The shell covers a quadcopter's electronics. In mm: x from the centre line, y aft from the motors' centre, z from the frame's underside.

- The deck's top is at z = 13.5.
- Front: it meets two side plates, outer faces at x = ±18, whose rear edges rise from y, z = (-147.5, 13.5) to (-122.8, 53.3).
- M3 threads face outward at (±25.2, -93.4, 19.8) and (±19.05, 62.5, 31).
- Three 2.2 wires enter each side on the deck, at y = -105 to -98 and -15 to -7.
- Antenna sockets end at y, z = (-67.2, 61.5), rising aft at 42 degrees, and (15.7, 46), at 22 degrees. Their plugs are 9.4 across. The shell must lift off past the bare sockets.
- A USB-C socket faces right at y = -51.5, z = 32.8.
- The tallest part inside reaches z = 56 at y = -82; the tail block reaches 37.
- Propeller tips pass at x = ±35.
- Warm air must escape. Sun, dust, knocks.
- 1,500 a year.

A large thin cover with openings on three sides, 1,500 times a year, justifies a mould. PC-ABS takes knocks. The section widens steadily from roof to skirt, so it leaves the core freely. The cavity forms the roof, and one slide a side forms the flanks with their openings.

The wall is 1.7; decorative grooves are 0.7 deep and leave 1. The roof is 61 high at its peak, near y = -106, clears the tallest part inside by about 1 and falls to about 39 at the tail. The skirt is 27 from the centre line, 8 inside the propeller tips, and ends 0.2 above the deck so that it never bears on it.

Notches in the skirt let it drop over the wires. Two roof ports, 10.4 wide, pass the sockets and plugs. A 13.5 x 7.5 window admits a USB plug. Louvres, a honeycomb grille and side gills let warm air out; they also let in rain. The front edge follows the side plates with a 0.3 gap. Four side screws hold it, each head inside a raised ring.

The part in build123d (millimetres):

```python
"""Shell."""

import functools
import math
from bisect import bisect
from build123d import *

PLATE_T = 3
ARM_T = 7.5
Z_ARM = PLATE_T
Z_DECK = Z_ARM + ARM_T
Z_FLOOR = Z_DECK + PLATE_T
M3_CLEAR = 3.2
BRIDGE_SCREW = (9.4, -93.4)
CHEEK_IN = 11.5
CHEEK_T = 6.5
CHEEK_HEEL = (-147.5, Z_FLOOR)
CHEEK_PEAK = (-122.8, 53.3)
USB_H = 3.26
SHELL_WALL, SHELL_GROOVE, SHELL_FOOT, SKIRT_TOP, BELT_Z, ROOF_HALF = 1.7, 0.7, Z_FLOOR + 0.2, 23.5, 26.5, 13
SHELL_ROWS = [(-153, 27, 25.8, 23.5, 37, 40), (-123, 27, 25.8, 20.9, 52, 55.3), (-117, 27, 25.8, 20.7, 54, 59.3), (-110, 27, 25.8, 20.5, 54.8, 61.2),
              (-102, 27, 25.8, 20.5, 54.8, 61.2), (-90, 27, 25.8, 20.7, 53.7, 59.8), (-60, 27, 25.8, 21.2, 50.5, 55.9), (-30, 26.8, 25.6, 21.5, 47, 52),
              (0, 25.2, 24.2, 21.3, 43.3, 48), (25, 22.9, 22.3, 21, 40.3, 44.8), (46, 21.2, 21, 20.8, 37.8, 42), (77, 21.2, 21, 20.8, 34.4, 38.2)]
SHELL_STEP, SHELL_TAIL, SHELL_GAP, FLARE = 5, 72, 0.3, 0.45
TAIL_CUT = [(46, SHELL_FOOT), (SHELL_TAIL, 31.5)]
SHELL_SCREWS = [(27.4, BRIDGE_SCREW[1], 19.8), (21.5, 62.5, 31)]  # seat of the head
WIRE_NOTCHES = [[(-109, 12, 0), (-106, 18.2, 2), (-97, 18.2, 1), (-96.5, 12, 0)], [(-21, 12, 0), (-16, 18.2, 2), (-8, 18.2, 2), (1, 12, 0)]]
SIDE_WINDOWS = [[(-120, 37.5, 1), (-112, 52.5, 3), (-96.5, 52.8, 2), (-96.5, 37.5, 1)], [(-87, 37.5, 1), (-87, 51.8, 1), (-73, 50, 1), (-73, 37.5, 1)],
                [(-65, 37.5, 1), (-65, 48.8, 1), (-38, 37.5, 0.5)]]
SIDE_PANES = [[(-114.5, 41, 0.5), (-109.5, 50.3, 2), (-99.5, 50.5, 1), (-99.5, 41, 0.5)], [(-84.5, 41, 0.5), (-84.5, 49.3, 0.5), (-75.5, 48.2, 0.5), (-75.5, 41, 0.5)],
              [(-62.5, 41, 0.5), (-62.5, 45.6, 0.5), (-51.5, 41, 0.4)]]
SIDE_LINES = [((-117, 27.6), (7, 27.6)), ((-120, 35.8), (-38, 35.8)), ((6, 40.3), (56, 34.8)), ((19, 36), (35, 29.2)), ((35.8, 28.9), (44, 27.4)), ((44, 15), (44, 25.5)),
              ((-118, 26.2), (-114.5, 23))]
LINE_W, RIB_H, SHELL_SPLIT = 1, 0.6, ROOF_HALF + 0.5
TAIL_RIB, TAIL_RIB_W = ((45.8, 22), (55, 29.3)), 1.6
SKIRT_SLOTS, SKIRT_SLOT_W = [((-125, 16.5), (-120.5, 21.5)), ((-121.5, 16.5), (-117, 21.5))], 1.3
GILLS, GILL_AT, GILL_STEP, GILL_L, GILL_H, GILL_LEAD = 4, (-28, 43), (8.3, -4), 21, 1.6, 6
BELT_GILL = [(0, 28.3, 0.3), (5, 26.8, 0.5), (17, 26.3, 0.5), (16.5, 28.3, 0.5)]
SHOULDER_RIBS, SHOULDER_AT, SHOULDER_STEP, SHOULDER_RIB = 5, (-91.5, 60.5), (7, -0.9), (2.5, 8, 6.5)  # width, run aft, fall
SCREW_RING = (8, 5.9, 1.2)  # round each screw's head: outside, inside, height
USB_WINDOW = (13.5, 7.5, 2)  # in the right flank, for a plug to the flight controller
SHOULDER_PORT = [(14.5, 42.3, 0.5), (19.5, 42.1, 0.5), (19.5, 43.7, 0.5), (14.5, 45.2, 0.5)]
LOUVRES, LOUVRE_Y, LOUVRE_PITCH, LOUVRE = 3, -120.3, 2.7, (21, 1.3)
BROW_VEE = ((0.9, -109), (8, -95))
CHEVRONS, CHEVRON, CHEVRON_PITCH, CHEVRON_W = 4, ((4.5, 33.5), (12, 41)), 8.5, 4
GRILLE_Y, GRILLE_CELL, GRILLE_WEB, GRILLE_COUNT, GRILLE_STRETCH = -25, 2.7, 1, (6, 5), 1.35
ANTENNA_PORTS, PORT_HALF, PORT_TAPER = [(-78.5, -64), (5.5, 25.5)], 5.2, (2.2, 4)  # openings in the roof: from, to
STACK_Y = -56
BOARD_T = 1.6
SHORT_LIP = 2
LONG_LIP = 4
COOLER_RAIL = (5.6, 4.5)
Z_COOLER = Z_FLOOR + COOLER_RAIL[1]
Z_ESC = Z_COOLER + SHORT_LIP
Z_FC = Z_ESC + BOARD_T + 2 * LONG_LIP
FC_SOCKETS = {"video": 4.5, "receiver": -7, "satellite": -3.5, "buzzer": 6.5, "USB": 4.5}  # along the flight controller's edges
OUTER_FIRST = (1, -1)


def rounded(corners):
    """A face through corners (x, y, radius)."""
    with BuildSketch() as face:
        Polygon(*[c[:2] for c in corners], align=None)
        for x, y, radius in corners:
            if radius:
                fillet(face.vertices().sort_by_distance((x, y, 0))[0], radius)
    return face.sketch


def both(points):
    """Left-hand points and their twins on the right."""
    return [(side * x, *rest) for x, *rest in points for side in OUTER_FIRST if side > 0 or x]


def whole(half):
    """The corners of a symmetric outline from those of its left half."""
    return [*half, *((-x, *rest) for x, *rest in reversed(half))]


def heading(a, b):
    return math.degrees(math.atan2(b[1] - a[1], b[0] - a[0]))


def step(origin, angle, along, across=0.0):
    c, s = math.cos(math.radians(angle)), math.sin(math.radians(angle))
    return origin[0] + along * c - across * s, origin[1] + along * s + across * c


def stroke(a, b, width):
    with BuildSketch() as line:
        with Locations(((a[0] + b[0]) / 2, (a[1] + b[1]) / 2)):
            SlotCenterToCenter(math.dist(a, b), width, rotation=heading(a, b))
    return line.sketch


def between(rows, x):
    """The row at x, on curves that pass through the given rows and never overshoot them."""
    rates = [[(v - u) / (b[0] - a[0]) for u, v in zip(a, b)] for a, b in zip(rows, rows[1:])]
    slopes = [rates[0], *([2 * p * q / (p + q) if p * q > 0 else 0 for p, q in zip(a, b)] for a, b in zip(rates, rates[1:])), rates[-1]]
    k = min(max(bisect([r[0] for r in rows], x) - 1, 0), len(rows) - 2)
    h = rows[k + 1][0] - rows[k][0]
    t = (x - rows[k][0]) / h
    return [(1 + 2 * t) * (1 - t) ** 2 * a + t * (1 - t) ** 2 * h * p + t * t * (3 - 2 * t) * b + t * t * (t - 1) * h * q
            for a, b, p, q in zip(rows[k], rows[k + 1], slopes[k], slopes[k + 1])]


def turned(profile):
    """A solid of revolution about z from (radius, z) corners."""
    with BuildPart() as body:
        with BuildSketch(Plane.XZ):
            Polygon(*profile, align=None)
        revolve(axis=Axis.Z)
    return body.part


def shell_section(y, depth, below):
    _, skirt, belt, shoulder, shoulder_z, roof = between(SHELL_ROWS, y)
    slope = between(SHELL_ROWS, y + 0.5)[5] - between(SHELL_ROWS, y - 0.5)[5]
    sink = depth * math.hypot(1, slope)
    half = [(skirt + 0.2 - depth, SHELL_FOOT - below), (skirt - depth, SKIRT_TOP - 0.2 * depth), (belt - depth, BELT_Z - 0.2 * depth),
            (shoulder - depth, shoulder_z - 0.5 * sink), (ROOF_HALF - 0.3 * depth, roof - sink)]
    return Wire.make_polygon([(x, y, z) for x, z in whole(half)])


def shell_front(z):
    """The y of the shell's front edge, just behind the cheeks."""
    return CHEEK_HEEL[0] + SHELL_GAP + (z - CHEEK_HEEL[1]) * (CHEEK_PEAK[0] - CHEEK_HEEL[0]) / (CHEEK_PEAK[1] - CHEEK_HEEL[1])


@functools.cache
def shell_body(depth):
    """All that lies this deep or deeper under the skin, before the ends are trimmed."""
    count = (SHELL_ROWS[-1][0] - SHELL_ROWS[0][0]) // SHELL_STEP
    body = Solid.make_loft([shell_section(SHELL_ROWS[0][0] + SHELL_STEP * k, depth, 1 + depth) for k in range(count + 1)])
    edge = Vector(CHEEK_IN + CHEEK_T + 0.5, shell_front(Z_FLOOR), Z_FLOOR)
    normal = Vector(1, -FLARE, FLARE * (shell_front(1) - shell_front(0))).normalized()
    for side in OUTER_FIRST:
        flip = lambda v: Vector(side * v.X, v.Y, v.Z)
        body = body.split(Plane(flip(edge - normal * depth), z_dir=flip(normal)), keep=Keep.BOTTOM)
    return body


def from_sides(sketch, inner, sides=OUTER_FIRST):
    """A side drawing carried out through the flanks."""
    return [s for side in sides for s in extrude(Plane.YZ.offset(side * inner) * sketch, 20, dir=(side, 0, 0), mode=Mode.PRIVATE).solids()]


def from_above(sketch):
    return extrude(Plane.XY.offset(BELT_Z) * sketch, 40, dir=(0, 0, 1), mode=Mode.PRIVATE).solids()


def series(start, pitch, count):
    return [(start[0] + k * pitch[0], start[1] + k * pitch[1]) for k in range(count)]


def shell_ribs():
    """Raised from the skin: slanted on the shoulders and beside the tail, chevrons on the rear roof."""
    (width, run, fall), ((x0, y0), (x1, y1)) = SHOULDER_RIB, CHEVRON
    with BuildSketch() as side_ribs:
        with Locations(*series(SHOULDER_AT, SHOULDER_STEP, SHOULDER_RIBS)):
            Polygon((0, 0), (run, -fall), (run + width, -fall), (width, 0), align=None)
        add(stroke(*TAIL_RIB, TAIL_RIB_W))
    with BuildSketch() as roof_ribs:
        with Locations(*series((0, 0), (0, CHEVRON_PITCH), CHEVRONS)):
            Polygon(*whole([(x0, y0), (x1, y1), (x1, y1 + CHEVRON_W), (x0, y0 + CHEVRON_W)]), align=None)
    return [rib & shell_body(-RIB_H) for rib in (*from_sides(side_ribs.sketch, SHELL_SPLIT), *from_above(roof_ribs.sketch))]


gills, flank = series(GILL_AT, GILL_STEP, GILLS), SHELL_SPLIT + 0.3
with BuildSketch() as side_relief:
    for corners in SIDE_WINDOWS:
        add(rounded(corners))
    for corners in SIDE_PANES:
        add(rounded(corners), mode=Mode.SUBTRACT)
    for a, b in SIDE_LINES:
        add(stroke(a, b, LINE_W))
    for y, z in gills:
        add(stroke((y - GILL_LEAD + LINE_W, z + GILL_H / 4), (y + GILL_LEAD, z), LINE_W))
with BuildSketch() as side_openings:
    for y, z in gills:
        add(rounded([(y, z + GILL_H / 2, 0.3), (y + 4, z - GILL_H / 2, 0.5), (y + GILL_L, z - GILL_H / 2 - 0.5, 0.5), (y + GILL_L - 1, z + GILL_H / 2 - 0.3, 0.5)]))
    for corners in (*WIRE_NOTCHES, SHOULDER_PORT, BELT_GILL):
        add(rounded(corners))
    for a, b in SKIRT_SLOTS:
        add(stroke(a, b, SKIRT_SLOT_W))
    with Locations(*[(y, z) for _, y, z in SHELL_SCREWS]):
        Circle(M3_CLEAR / 2)
with BuildSketch() as usb_window:
    with Locations((STACK_Y + FC_SOCKETS["USB"], Z_FC + BOARD_T + USB_H / 2)):
        RectangleRounded(*USB_WINDOW)
with BuildSketch() as roof_relief:
    add(stroke(*BROW_VEE, 1.4))
    mirror(about=Plane.YZ)
with BuildSketch() as roof_openings:
    with Locations(*[(0, LOUVRE_Y + k * LOUVRE_PITCH) for k in range(LOUVRES)]):
        SlotOverall(*LOUVRE)
    pitch, (rows, columns) = GRILLE_CELL + GRILLE_WEB, GRILLE_COUNT
    cells = [(i * pitch * math.sqrt(3) / 2, GRILLE_Y + (j - (rows - 2 + i % 2) / 2) * pitch) for i in range(-(columns // 2), columns // 2 + 1) for j in range(rows - 1 + i % 2)]
    with Locations(*[(GRILLE_STRETCH * x, y) for x, y in cells]):
        Polygon(*[(GRILLE_STRETCH * x, y) for x, y in (step((0, 0), 60 * k, GRILLE_CELL / math.sqrt(3)) for k in range(6))], align=None)
    narrow, taper = PORT_HALF - PORT_TAPER[0], PORT_TAPER[1]
    for front, rear in ANTENNA_PORTS:
        add(rounded(whole([(narrow, front, 1), (PORT_HALF, front + taper, 2), (PORT_HALF, rear - taper, 2), (narrow, rear, 1)])))
with BuildPart() as shell:
    add(shell_body(0))
    add(shell_ribs())
    with BuildSketch(Plane.YZ):
        Polygon((shell_front(SHELL_FOOT), SHELL_FOOT), *TAIL_CUT, (SHELL_TAIL, 70), (shell_front(CHEEK_PEAK[1]), 70), (shell_front(CHEEK_PEAK[1]), CHEEK_PEAK[1]), align=None)
    extrude(amount=40, both=True, mode=Mode.INTERSECT)
    outer, inner, high = SCREW_RING
    with Locations(*[Location((x, y, z), (0, math.copysign(90, x), 0)) for x, y, z in both(SHELL_SCREWS)]):
        add(turned([(0, -high), (outer / 2, -high), (outer / 2, high), (inner / 2, high), (inner / 2, 0), (0, 0)]))
    add(shell_body(SHELL_WALL), mode=Mode.SUBTRACT)
    relief = Compound([*from_sides(side_relief.sketch, flank), *from_above(roof_relief.sketch)])
    add(relief.cut(shell_body(SHELL_GROOVE)), mode=Mode.SUBTRACT)
    add(Compound([*from_sides(side_openings.sketch, flank), *from_sides(usb_window.sketch, flank, [-1]), *from_above(roof_openings.sketch)]), mode=Mode.SUBTRACT)

result = shell.part
```
